On the right side of a toddler's play bench, a toy tool sits on a bolt that the child can turn. I need the piece that carries this bolt outside the wall.

Take the bolt's axis, where it leaves the wall's outer face, as datum. The shaft is 9 mm thick. The bolt's 24 mm flange turns 9.15 mm out from the wall. The bench's flat top is 18 mm above the axis, and its edge is rounded at 5 mm. From the axis up, the wall leans in by 2 degrees, which makes 0.6 mm at the top. Two 2.9 mm screws come through the wall from inside, 18.5 mm to the front and back of the axis and 6 mm below it. The flat of the wall reaches 26.5 mm either way and 18 mm down.

A child may pull 90 N across the shaft, 10 mm outside the flange's back. A pull along it is held inside the wall. Indoor use, dribble included. We make 100,000 benches a year, with one piece each.

The bolt needs a bearing that fills the 9 mm between wall and flange. A tube with a 9.4 mm bore does this over the full depth. Its outer end carries 90 x 19 / 9 = 190 N. The bore leaves 0.4 mm of play, which suits a moulded journal turned by hand.

Round the tube is a hollow, stepped cover in ABS, moulded with a straight pull. The base is 50 mm wide, to stay on the flat of the wall, and a raised block of 46 x 33 mm brings the face out to the flange. Both are cored from behind to keep the walls thin.

The top edge reaches 15 mm in over the bench's top and follows its rounded edge. This hook helps the two screws to hold the plate against a downward pull. The screw bosses open toward the wall, so no screw shows outside. A shallow ring, 0.5 mm deep, frames the flange.

The model, in build123d:

```python
"""Shoulder plate."""

import math
from functools import cache
from build123d import *

WALL = 2.0
SHELL = 2.2
DRAFT, LEAST = 1.0, 0.55  # degrees: outside faces; ribs and bores
PLAY = 0.4  # on the diameter of a journal
LARGE = (2.9, 2.35, 5.8, 3.2, 6.4)
PILOT_IN = 0.7  # a boss is cored this far into its wall, against sink marks
BODY_W = 222
BODY_EDGE = 5
DECK = 105
SEAM = 87
SIDE = BODY_W / 2
STEM_D = 9
SHOULDER_Y, SHOULDER_OUT, SHOULDER_RING = -26, 120, 26.6
SHOULDER_SCREWS = [(SHOULDER_Y + k * 18.5, 81) for k in (-1, 1)]
TONGUE_W, TONGUE_LOW = 53, 69
CUT = Mode.SUBTRACT


def polar(r, angle, at=(0, 0)):
    return at[0] + r * math.cos(math.radians(angle)), at[1] + r * math.sin(math.radians(angle))


def discs(d, *spots):
    with BuildSketch() as sketch:
        with Locations(*(spots or [(0, 0)])):
            Circle(d / 2)
    return sketch.sketch


def rounded(w, h, r=0, x=0, y=0, grow=0, angle=0):
    with BuildSketch() as sketch:
        with Locations((x, y)):
            if r and r + grow > 0:
                RectangleRounded(w + 2 * grow, h + 2 * grow, r + grow, rotation=angle)
            else:
                Rectangle(w + 2 * grow, h + 2 * grow, rotation=angle)
    return sketch.sketch


def belt(circles, grow=0):
    """The outline that runs anticlockwise round circles (x, y, r); a negative r is a hollow bend."""
    circles = [(x, y, r + grow if r else 0) for x, y, r in circles]
    if len(circles) == 1:
        return discs(2 * circles[0][2], circles[0][:2])
    runs = []
    for (x, y, r), (u, v, s) in zip(circles, circles[1:] + circles[:1]):
        normal = math.degrees(math.atan2(v - y, u - x) - math.acos((r - s) / math.hypot(u - x, v - y)))
        runs.append((polar(r, normal, (x, y)), polar(s, normal, (u, v)), normal))
    with BuildSketch() as sketch:
        with BuildLine():
            for (x, y, r), before, after in zip(circles, runs[-1:] + runs, runs):
                if r:
                    sweep_angle = (after[2] - before[2]) % math.copysign(360, r)
                    ThreePointArc(before[1], polar(r, before[2] + sweep_angle / 2, (x, y)), after[0])
                Line(after[0], after[1])
        make_face()
    return sketch.sketch


def outline(corners, grow=0):
    """A polygon through corners (x, y) or (x, y, radius), grown all round."""
    points = [Vector(c[0], c[1]) for c in corners]
    if sum(a.cross(b).Z for a, b in zip(points, points[1:] + points[:1])) < 0:
        return outline(corners[::-1], grow)
    circles = []
    for corner, before, at, after in zip(corners, points[-1:] + points, points, points[1:] + points[:1]):
        a, b = (at - before).normalized(), (after - at).normalized()
        way = math.copysign(1, a.cross(b).Z)
        r = way * max(corner[2] + way * grow, 0) if corner[2:] else 0
        centre = at + Vector(-a.Y - b.Y, a.X + b.X) * ((r - grow) / (1 + a.dot(b)))
        circles.append((centre.X, centre.Y, r))
    return belt(circles)


def drafted(sketch, z0, z1, angle=DRAFT, edge=0, on=Plane.XY):
    """The sketch at z0, extruded to z1 and narrowing by the draft angle; edge rounds the far end."""
    way, solids = math.copysign(1, z1 - z0), []
    for face in sketch.faces():
        with BuildPart() as body:
            extrude(Plane.XY.offset(z0) * face, abs(z1 - z0), dir=(0, 0, way))
            if angle:
                draft(body.faces().filter_by(Plane.XY, reverse=True), Plane((0, 0, z0), z_dir=(0, 0, way)), angle)
            if edge:
                fillet(body.edges().group_by(Axis.Z)[-1 if way > 0 else 0], edge)
        solids.append(on * body.solid())
    return solids


def pad(sketch, z0, z1, angle=DRAFT, edge=0, on=Plane.XY, mode=Mode.ADD):
    add(drafted(sketch, z0, z1, angle, edge, on), mode=mode)


def pocket(sketch, mouth, floor, angle=LEAST, edge=0, on=Plane.XY):
    pad(sketch, mouth, floor, angle, edge, on, CUT)


def rib(sketch, tip, root, on=Plane.XY, mode=Mode.ADD):
    """A rib or post that has the sketch's size at its tip, and thickens toward its root."""
    pad(sketch, tip, root, -LEAST, 0, on, mode)


def prism(sketch, z0, z1, on=Plane.XY, mode=Mode.ADD):
    extrude(on.offset(z0) * sketch, abs(z1 - z0), dir=on.z_dir * math.copysign(1, z1 - z0), mode=mode)


def pilots(spots, mouth, floor, screw=LARGE, on=Plane.XY):
    pocket(discs(screw[1], *spots), mouth, floor, on=on)


def bosses(spots, tip, root, screw=LARGE, on=Plane.XY):
    """Screw bosses, cored down into the wall that they stand on."""
    way = math.copysign(1, root - tip)
    rib(discs(screw[2], *spots), tip, root + 0.3 * way, on)
    pilots(spots, tip, root + PILOT_IN * way, screw, on)


@cache
def make_shoulder_plate():
    """X runs to the bench's back, Y up and Z out from the wall; the bolt's axis leaves the wall's face at (-26, 87, 111)."""
    half, low, top = TONGUE_W / 2 - 1.5, TONGUE_LOW + 1.5, DECK + SHELL
    base = [(SHOULDER_Y - half, low, 9.5), (SHOULDER_Y + half, low, 9.5), (SHOULDER_Y + half, top, 4), (SHOULDER_Y - half, top, 4)]
    boss = lambda grow=0: rounded(46, 33, 8.5, SHOULDER_Y, SEAM + 2, grow)
    with BuildPart() as plate:
        pad(outline(base), SIDE, SIDE + 2, 2)  # its rim steps in at a seam line
        pad(outline(base, -0.4), SIDE + 2, SIDE + 4.5, 2, 1.1)
        pad(boss(), SIDE + 4.5, SHOULDER_OUT, 4, 1.8)
        pad(outline(base), SIDE, SIDE - 15, LEAST)
        deck_edge = [(SIDE, 60), (SIDE, SEAM), (SIDE - 0.55, DECK + 0.05, BODY_EDGE), (SIDE - 20, DECK + 0.25), (SIDE - 20, 60)]
        prism(outline(deck_edge), -10, 70, Plane((0, 0, 0), (0, 0, 1), (-1, 0, 0)), CUT)
        pocket(outline(base, -1.75), SIDE - 15, SIDE + 2.5)
        pocket(boss(-WALL), SIDE + 2.5, SHOULDER_OUT - WALL, 4)
        rib(discs(STEM_D + 3.8, (SHOULDER_Y, SEAM)), SIDE + 0.1, SHOULDER_OUT - 1)
        bosses(SHOULDER_SCREWS, SIDE, SHOULDER_OUT - WALL + 0.2)
        pocket(discs(STEM_D + PLAY, (SHOULDER_Y, SEAM)), SHOULDER_OUT, SIDE)
        pocket(discs(SHOULDER_RING, (SHOULDER_Y, SEAM)) - discs(SHOULDER_RING - 2.2, (SHOULDER_Y, SEAM)), SHOULDER_OUT, SHOULDER_OUT - 0.5, 15)
    return plate.part


result = make_shoulder_plate()
```
